- A sliding carriage of about 17 kg ends its travel on a shock absorber. This part gives it a solid end stop, and locks the absorber in its block.
- Datum: the face of the aluminium stop block, from which the absorber sticks out.
- The absorber's M12 x 1 thread reaches 11 mm out of the block and its body 12 mm. Its 9 mm button stands at 29 mm when free and has 10 mm of stroke.
- The carriage must stop 20 mm from the block, so that 1 mm of stroke is left.
- The carriage's flat aluminium end face covers the absorber's axis, but on one side it ends 5.25 mm from it.
- Holding load: 295 N from the drive cylinder (0.6 MPa x 491 mm²). The absorber takes the energy of the blow.
- 450 stops an hour, two shifts, indoors. One per machine, 40 machines a year.

The stop has to surround the absorber's button, so it is a threaded sleeve on the absorber itself. Screwed hard against the block, it also works as the lock nut, and no second part is needed.

Its length of 20 mm sets where the carriage stops. At 19 mm the absorber would reach the end of its stroke at the same moment and take the blow on its own inside.

The M12 x 1 thread runs right through. The absorber fills 11 mm of it, and the 9 mm button sinks into the rest.

The first 8 mm is a hexagon, 17 mm across flats, for a spanner. The rest is turned to 16 mm, with a 0.5 mm chamfer at the front. The carriage covers about 50 mm² of that ring, so 295 N presses with about 6 MPa, which its aluminium face bears easily.

The collar is made from hexagon bar, so the flats need no milling. Stainless steel 303 cuts well and needs no plating, which the stops would wear off.

The part in CadQuery (millimetres):

```python
"""Stop collar."""

import math

import cadquery as cq

PIN_CHAMFER = 0.5
COLLAR_LENGTH, COLLAR_D, COLLAR_FLATS, COLLAR_NUT = 20, 16, 17, 8
BUFFER_D = 12

collar = (
    cq.Workplane("XY")
    .polygon(6, COLLAR_FLATS / math.cos(math.pi / 6))
    .extrude(COLLAR_NUT)
    .faces(">Z")
    .workplane()
    .circle(COLLAR_D / 2)
    .extrude(COLLAR_LENGTH - COLLAR_NUT)
    .faces(">Z")
    .edges()
    .chamfer(PIN_CHAMFER)
    .faces(">Z")
    .workplane()
    .hole(BUFFER_D)  # M12 x 1; it also locks the shock absorber
)

result = collar
```
